Belt dust must not reach an optical encoder that sits just below a belt pulley. This partition separates them.

Datum: the housing's ceiling on the spindle's axis, z up toward the belt.
- A 20 mm H9 bore opens upward from the ceiling. The space below is 34 mm across.
- The spindle's hub, 12 mm across, turns through the middle. The pulley, 15.5 mm across, starts at z = 1.7.
- The encoder's reading head hangs below the partition on two M2 screws into the ceiling, at 12.6 mm radius, 28° either side of −x. It needs a flat seat at z = −1.
- Two M2 heads, 3.8 mm across, sit under the ceiling at (12, ±8.4) and shift 0.4 mm along x.
- A 3 mm cable comes down at (7.2, 11). The partition must come off without cutting or unthreading it.
- No stray reflections near the head.
- Yearly need: 360.

Nothing may rub on the spindle, so the seal is a narrow, bent gap. The 12.4 mm bore leaves 0.2 mm round the hub. A collar 14.4 mm across rises to 0.3 mm below the pulley. Dust has to turn through both gaps to get down.

The disc is 1 mm thick and 32.4 mm across. A pilot 0.6 mm high and 19.95 mm across centres it in the housing's bore. Pilot and bore are turned in one chucking, because an eccentric bore could touch the hub.

The reading head's two screws pass through 2.4 mm holes and clamp the disc, so it needs no fasteners of its own. Notches of 2.7 mm radius clear the other two heads with their shift. The cable's slot, 3.4 mm wide, is open to the rim, and the shield slips off sideways past the cable.

Aluminium turns quickly and carries no load here. Black anodising keeps stray light down.

The model, in build123d:

```python
"""Dust shield. Shuts the encoder's room off from the belt; its collar and the pulley's flange make a labyrinth. The encoder head clamps it. z from the disc's lower face, 1 mm below the housing's ceiling."""

import math
from build123d import *

CLEAR = {1.6: 1.8, 2: 2.4, 3: 3.4, 4: 4.5, 6: 6.6}
EDGE = 0.3
PULLEY_ROOM_D = 20
GROOVE_W = 3.4
CABLE_HOLE = (7.2, 11)
MOUNT_SCREW = (12, 8.4)
SHIELD_D, SHIELD_T, SHIELD_PILOT_L, SHIELD_COLLAR, SHIELD_BORE, SHIELD_NOTCH_R = 32.4, 1, 0.6, (14.4, 0.8), 12.4, 2.7
HEAD_SCREW_R = 12.6
HEAD_SCREW_ANGLE = 28


def polar(r, angle, side=0.0):
    """The point r out along angle, and side to the left of that line."""
    c, s = math.cos(math.radians(angle)), math.sin(math.radians(angle))
    return r * c - side * s, r * s + side * c


HEAD_SCREWS = [polar(HEAD_SCREW_R, 180 + way * HEAD_SCREW_ANGLE) for way in (1, -1)]
MOUNT_SCREWS = [(MOUNT_SCREW[0], way * MOUNT_SCREW[1]) for way in (1, -1)]


def outline(points, plane=Plane.XY):
    """A closed sketch through points; a third number is the radius of an arc to that point, positive clockwise."""
    with BuildSketch(plane) as sketch:
        with BuildLine():
            for a, b in zip(points, points[1:] + points[:1]):
                RadiusArc(a[:2], b[:2], b[2]) if len(b) > 2 else Line(a[:2], b[:2])
        make_face()
    return sketch.sketch


def section(*runs):
    """The half section of a turned piece: (r, z) points up the outside, then those up the inside."""
    outside, inside = runs[0], runs[1] if len(runs) > 1 else [(0, runs[0][0][1]), (0, runs[0][-1][1])]
    back = [(*a[:2], *(-r for r in b[2:])) for a, b in zip(inside, inside[1:] + [inside[-1][:2]])][::-1]
    return outline(outside + back, Plane.XZ)


def ring(d, z0, z1, edge=EDGE):
    """A diameter from z0 to z1 with both ends chamfered; a negative edge for a bore."""
    return [(d / 2 - edge, z0), (d / 2, z0 + abs(edge)), (d / 2, z1 - abs(edge)), (d / 2 - edge, z1)]


SHIELD_PILOT_D, SHIELD_STEP = PULLEY_ROOM_D - 0.05, SHIELD_T + SHIELD_PILOT_L
SHIELD_H = SHIELD_STEP + SHIELD_COLLAR[1]
SHIELD_OUTSIDE = [(SHIELD_D / 2, 0), (SHIELD_D / 2, SHIELD_T), (SHIELD_PILOT_D / 2, SHIELD_T), *ring(SHIELD_PILOT_D, 0, SHIELD_STEP, 0.2)[2:], (SHIELD_COLLAR[0] / 2, SHIELD_STEP), (SHIELD_COLLAR[0] / 2, SHIELD_H)]
SHIELD_INSIDE = [(SHIELD_BORE / 2, 0), (SHIELD_BORE / 2, SHIELD_H)]
SHIELD_CABLE_WAY = (CABLE_HOLE, tuple(1.5 * v for v in CABLE_HOLE))  # open to the rim, so that the shield comes off past the cable

with BuildPart() as shield:
    revolve(section(SHIELD_OUTSIDE, SHIELD_INSIDE), Axis.Z)
    with Locations(*HEAD_SCREWS):
        Hole(CLEAR[2] / 2)
    with BuildSketch():
        SlotArc(Edge.make_line(*SHIELD_CABLE_WAY), GROOVE_W)
    extrude(amount=SHIELD_T, mode=Mode.SUBTRACT)
    with Locations(*MOUNT_SCREWS):
        Hole(SHIELD_NOTCH_R)

result = shield.part
```
